Behind the sloping front of a furnace's control base lies a panel with the controller, lamp and switch, seen through a window 300 mm wide and 70 mm high with 9 mm corners. This part sits between the front sheet, 1.5 mm steel DC01, and the panel. It is TIG welded to the back of the sheet, and holds the panel. The panel is 1.5 mm thick and is fitted from inside with M3 × 5 screws on 0.4 mm washers; no screw may show or press on the front. Inside, the front is 337 mm wide and flat over 94 mm of height, with the window in the middle. The panel and its units weigh about 0.5 kg, and fingers push on keys and switch. It is used indoors, and 300 are needed a year.

The panel's screws need threads that don't break through the visible front. I put them in a flat frame behind the window, laser cut from S235 and tapped M3.

Thickness follows from the screw. Of its 5 mm, panel and washer take 1.9 mm, so 3.1 mm enters the frame. In 4 mm plate that is six turns of thread, and the tip stops 0.9 mm short of the front sheet.

The opening repeats the window, 300 × 70 mm with 9 mm corners, so no ledge shows. Outside, the frame is 324 × 88 mm. That leaves rims of 12 mm at the sides and 9 mm above and below, inside the flat part of the front. They also stiffen the narrow strips of sheet left round the window.

Six holes lie along the middle of the rims: four near the ends, and two at the centre, which halve the 312 mm span between them.

The part in CadQuery (millimetres):

```python
"""Window frame."""

import cadquery as cq

WINDOW_W, WINDOW_H, WINDOW_R, FRAME_T = 300, 70, 9, 4
PANEL_W, PANEL_H = 324, 88
PANEL_SCREWS = [(x, y * s) for x, y in ((-156, 25), (0, 39.5), (156, 25)) for s in (-1, 1)]

window = (
    cq.Workplane("XY")
    .rect(WINDOW_W, WINDOW_H)
    .extrude(FRAME_T)
    .edges("|Z")
    .fillet(WINDOW_R)
)

frame = (
    cq.Workplane("XY")
    .rect(PANEL_W, PANEL_H)
    .extrude(FRAME_T)
    .edges("|Z")
    .fillet(3)
    .cut(window)
    .faces(">Z")
    .workplane(origin=(0, 0, FRAME_T))
    .pushPoints(PANEL_SCREWS)
    .hole(3)  # M3
)

result = frame
```
